Where a lifeline's rope ends in a swaged eye, the user needs something to hold, and the rewinding rope needs a soft stop. Distances are measured down from the face of the housing's exit guide, with the rope fully in.

- The part meets that face at 0, inside a skirt 11 mm deep and 27.4 mm wide at its narrowest.
- Rope: 4.8 mm. Two ferrules, 12 mm across, sit at 32.5 to 53.5 and 58.5 to 79.5.
- Below them the rope opens into a loop, about 27 mm wide at 119 mm. A swivel bail hangs in the loop, with its top at 119 mm, and must swing freely.
- It must stay on the ferrules without fasteners.
- Gloved hands, sun, rain, -30 to 55 °C.
- Quantity: 20,000 a year.

EPDM rubber stands sun, rain and cold, and one moulding can be handle, cover and buffer together.

The tube is 25 mm across, which enters the guide's skirt with more than 1 mm a side, and 105 mm long, so it ends 14 mm above the bail. Its bore is 11.4 mm over the ferrules. Stretched by 0.6 mm, the rubber holds itself there.

Above the ferrules the bore narrows to 8 mm round the rope. The top 27 mm is therefore thick rubber, which takes the knock when the rope comes home, and the ferrules can't push through it.

Toward the bottom the bore widens to 25 mm to cover the opening loop, and the outside flares to about 35 mm, which also keeps a hand from sliding off. The bore only ever widens toward the foot, so the moulding strips off its mandrel that way.

CAD program (FreeCAD, mm):

```python
"""Grip."""

import math

import FreeCAD as App
import Part
from FreeCAD import Vector

BLOCK_Z = 401
HOOK_Z = 122.5
BOTTOM = -95.5
WALL = 3
GUIDE_Y = BOTTOM - 0.2
BAIL_BAR = 7
BAIL_R = 16
BAIL_Y = (5, 41)
THIMBLE_R = 7.5
FERRULE_D, FERRULE_L, FERRULES = 12, 21, (40, 66)
THIMBLE_Z = HOOK_Z + BAIL_Y[1] + BAIL_R - BAIL_BAR / 2 + THIMBLE_R - 0.7
GRIP_D, GRIP_FOOT_D, GRIP_L = 25, 35, 105
GRIP_Z = BLOCK_Z + GUIDE_Y - WALL - GRIP_L


def rounded(corners):
    """A polygon whose corners (x, y, radius) are rounded."""
    points = [Vector(c[0], 0, c[1]) for c in corners]
    joints = []
    for i, corner in enumerate(corners):
        point = points[i]
        if len(corner) == 2:
            joints.append([point])
            continue
        radius = corner[2]
        back = (points[i - 1] - point).normalize()
        ahead = (points[(i + 1) % len(points)] - point).normalize()
        inward = (back + ahead).normalize()
        half = back.getAngle(ahead) / 2
        trim = radius / math.tan(half)
        middle = point + inward * (radius / math.sin(half) - radius)
        joints.append([point + back * trim, middle, point + ahead * trim])

    edges = []
    for joint, following in zip(joints, joints[1:] + joints[:1]):
        if len(joint) == 3:
            edges.append(Part.Arc(*joint).toShape())
        edges.append(Part.LineSegment(joint[-1], following[0]).toShape())
    return Part.Face(Part.Wire(edges))


def turned(profile):
    """A profile of (radius, height) corners, revolved."""
    return rounded(profile).revolve(Vector(0, 0, 0), Vector(0, 0, 1), 360)


def grip_profiles():
    """The grip's outside and its bore, from its foot."""
    r, foot, seat = GRIP_D / 2, GRIP_FOOT_D / 2, THIMBLE_Z - GRIP_Z + FERRULES[1] + FERRULE_L + 1.5
    outside = [(foot - 1, 0, 1.5), (foot + 0.5, 3.5, 1.5), (r, 9, 6), (r, GRIP_L, 2)]
    bore = [(4, GRIP_L), (4, seat + 4), (FERRULE_D / 2 - 0.3, seat), (FERRULE_D / 2 - 0.3, 27), (9.5, 12), (12.5, 0)]
    return outside, bore


outside, bore = grip_profiles()

result = turned(outside + bore)
Part.show(result)
```
